Four fingers, 75 mm across and 20 mm thick together, close a pair of poultry shears through this handle, pulling with up to 300 N about 95 mm from the pivot, and may push outwards with 100 N to open them. It is fixed for life to a hardened steel tang 3.2 mm thick; from the pivot as datum, the tang has a broad neck with a 4.2 mm hole at (12.5, −49), then a finger 5 to 5.7 mm wide through (34, −73), (47, −90) and (70, −118), which hooks round towards (59, −131) and has 1.5 mm holes at (46.8, −90.4) and (69.7, −121.9). The other handle's soft grip lands on its far end at each cut, it goes through dishwashers at 70 °C, and 200,000 are made a year.

I mould the loop in PP round the tang. PP stands hot washing, and the steel carries the pull. The plain outer bar, held by steel at both ends, is 5.5 mm wide, with a section modulus of about 36 mm³. The 100 N push, spread over four fingers, bends it to 100 × 85/12/36 = 20 MPa. All at the bar's middle, it would make 100 × 85/8/36 = 30 MPa, which leaves next to no margin, as PP yields at 30 to 35 MPa. The opening is about 83 × 23 mm, which clears the four fingers.

The neck is 9 mm thick. Round the opening a rounded rim rises to 12.2 mm, to spread the load on the fingers. Both sides draft away from the middle plane, so a plain two-part mould releases it. The neck ends in a nose sloped at 32° on both faces.

The melt would push the slender steel finger aside. Fixed pins from both mould halves therefore grip it at its two holes. They leave drafted 2.5 mm holes in each face of the plastic, which meet through the 1.5 mm holes in the steel, so water drains. The holes are visible; I accept that rather than pay for retracting pins. Plastic filling the 4.2 mm hole keys the neck.

The part in CadQuery (millimetres):

```python
"""Loop handle."""

import math
import cadquery as cq

BLADE_T = 3.2
REAR_LOBE = [(-12.1, -4.6), (-7.5, -10)]  # the tang's left edge starts from the last point
REAR_SPINE = [(14, -28), (13.7, -14), (12.5, -3.5), (7.1, 13), (0.3, 29), (-10, 49.5), (-19.8, 70.5), (-28.1, 91.4)]
CORNER_R = 1.7
KEY_D = 4.2
REAR_TANG_LEFT = [(6, -40.3), (-0.3, -58), (-0.2, -67), (3.9, -67), (6, -60.3)]
REAR_FINGER = ([(13, -58.8), (20.5, -60.4), (25.4, -65), (32, -75.4), (45.3, -92.5), (57, -104.4), (65.3, -112), (67.7, -118.5), (66.3, -124.3), (62.8, -127.9), (58.8, -129.6)],
               [(59.6, -133.2), (65, -131), (70.5, -125.5), (72.8, -117), (69.8, -110), (60, -100.6), (47.4, -87.2), (36.1, -71.5), (27.2, -56)])
REAR_KEY = (12.5, -49)
FINGER_HOLES = [(46.8, -90.4), (69.7, -121.9)]  # the loop's mould locates the finger by them
LOOP = [(15.8, -29.4), (21.2, -40.3), (31.9, -62), (46.2, -83.1), (55.3, -93.5), (66, -103.7), (74, -110), (76.5, -116),
        (74.4, -123.5), (67, -131.7), (57.2, -134.6), (50, -132.7), (39.7, -126.3), (27.5, -116.6), (17.5, -106.7), (9.5, -96.7),
        (2.1, -83), (-0.8, -72.5), (-2.2, -60), (-1.3, -47.5), (0.8, -39), (4, -35.3), (10.3, -29.8), (13.3, -28.2)]
RIM = [((14.5, -60.6), (15, -51.6)), ((20, -61.8), (23, -53.6)), ((24, -65.5), (28.8, -59.8)), ((28.3, -72.5), (34.2, -69)),
       ((35.2, -83), (41.3, -79)), ((53, -103.3), (58.5, -99)), ((60.2, -110), (67, -106.3)), ((64.3, -113.7), (73.2, -111.7)),
       ((66.2, -118.9), (74.9, -117.8)), ((65, -123.7), (71.7, -125)), ((61.6, -127), (65.3, -130.9)), ((56.7, -128.4), (57, -133.1)),
       ((51.2, -127.1), (49.8, -131.1)), ((41, -120.6), (38.8, -123.8)), ((28.9, -110.5), (26.4, -113.6)), ((12.2, -90), (8.5, -92.3)),
       ((7, -79.6), (3, -81.2)), ((4.7, -70.5), (0.4, -70)), ((6.1, -65.4), (1.2, -61.3)), ((9.8, -62), (6.8, -54.5))]
NECK_H = 4.5  # half the thickness
LOOP_SIDE = [(0, 0), (0.15, 2), (0.45, 3.6), (1, NECK_H)]  # (inset, height)
RIM_SECTION = [(0, 0), (0.06, 2.4), (0.22, 4.6), (0.45, 5.9), (0.7, 6.1), (0.88, 5.5), (1, NECK_H)]  # (way from opening to foot, height)
SLOPE_AT, SLOPE_HEADING, SLOPE_ANGLE = (0.3, -42.5), 39.5, 32  # the neck's sloped nose
HOLD_D, HOLD_DRAFT = 2.5, 1  # the mould's pins, which grip the finger from both faces, don't retract and leave their holes


def round_corners(body, radius, *points):
    uprights = body.edges("|Z")
    edges = [uprights.edges(cq.selectors.NearestToPointSelector((*p, 0))).val() for p in points]
    return body.newObject(edges).fillet(radius)


def make_rear_blade():
    """The blade's tang and finger, without the 1.5 mm holes, which no plastic fills; beyond the loop the blade is only roughed in."""
    left, right = REAR_FINGER
    blade = (
        cq.Workplane("XY", origin=(0, 0, -BLADE_T / 2))
        .polyline([REAR_LOBE[-1], *REAR_TANG_LEFT])
        .spline(left, includeCurrent=True)
        .lineTo(*right[0])
        .spline(right[1:], includeCurrent=True)
        .lineTo(*REAR_SPINE[0])
        .spline(REAR_SPINE[1:], includeCurrent=True)
        .close()
        .extrude(BLADE_T)
    )
    blade = round_corners(blade, CORNER_R, left[-1], right[0], *REAR_TANG_LEFT, REAR_SPINE[0])
    key = cq.Workplane("XY", origin=(*REAR_KEY, 0)).circle(KEY_D / 2).extrude(BLADE_T, both=True)
    return blade.cut(key)


def chord_steps(points):
    """Running chord length around a closed row of points."""
    steps = [0.0]
    for a, b in zip(points, points[1:] + points[:1]):
        steps.append(steps[-1] + (b - a).Length)
    return steps


def rings(point_at, count, section):
    """Closed curves for a loft, from the section's end on the underside to its end on the top: point_at(k, size) is the k-th point at that size of the section."""
    steps = chord_steps([point_at(k, 0) for k in range(count)])
    levels = [(size, -z) for size, z in section[:0:-1]] + section
    return [
        cq.Wire.assembleEdges([
            cq.Edge.makeSpline([point_at(k, size) + cq.Vector(0, 0, z) for k in range(count)], periodic=True, parameters=steps)
        ])
        for size, z in levels
    ]


def loft_wall(wires):
    """The lofted surface without its flat ends."""
    return [f for f in cq.Solid.makeLoft(wires).Faces() if f.geomType() != "PLANE"]


def loop_body():
    points = [cq.Vector(x, y, 0) for x, y in LOOP]
    steps = chord_steps(points)
    outline = cq.Edge.makeSpline(points, periodic=True, parameters=steps)
    tangents = [outline.tangentAt(s, mode="parameter") for s in steps[:-1]]
    inward = [cq.Vector(t.y, -t.x, 0) for t in tangents]
    rim_points = [(cq.Vector(*a, 0), cq.Vector(*b, 0)) for a, b in RIM]

    side = rings(lambda k, inset: points[k] + inward[k] * inset, len(LOOP), LOOP_SIDE)
    rim = rings(lambda k, way: rim_points[k][0] * (1 - way) + rim_points[k][1] * way, len(RIM), RIM_SECTION)
    faces = [*loft_wall(side), *loft_wall(rim), *(cq.Face.makeFromWires(side[k], [rim[k]]) for k in (0, -1))]
    body = cq.Workplane(obj=cq.Solid.makeSolid(cq.Shell.makeShell(faces)))

    turn, slope = math.radians(SLOPE_HEADING), math.radians(SLOPE_ANGLE)
    for up in (1, -1):
        plane = cq.Plane(
            origin=(*SLOPE_AT, up * NECK_H),
            xDir=(math.cos(turn), math.sin(turn), 0),
            normal=(-math.sin(turn) * math.sin(slope), math.cos(turn) * math.sin(slope), up * math.cos(slope)),
        )
        body = body.cut(cq.Workplane(plane).rect(100, 100).extrude(30))

    pins = (
        cq.Workplane("XY", origin=(0, 0, BLADE_T / 2))
        .pushPoints(FINGER_HOLES)
        .circle(HOLD_D / 2)
        .extrude(2 * NECK_H, taper=-HOLD_DRAFT)
    )
    return body.cut(pins).cut(pins.mirror("XY"))


result = loop_body().cut(make_rear_blade())
```
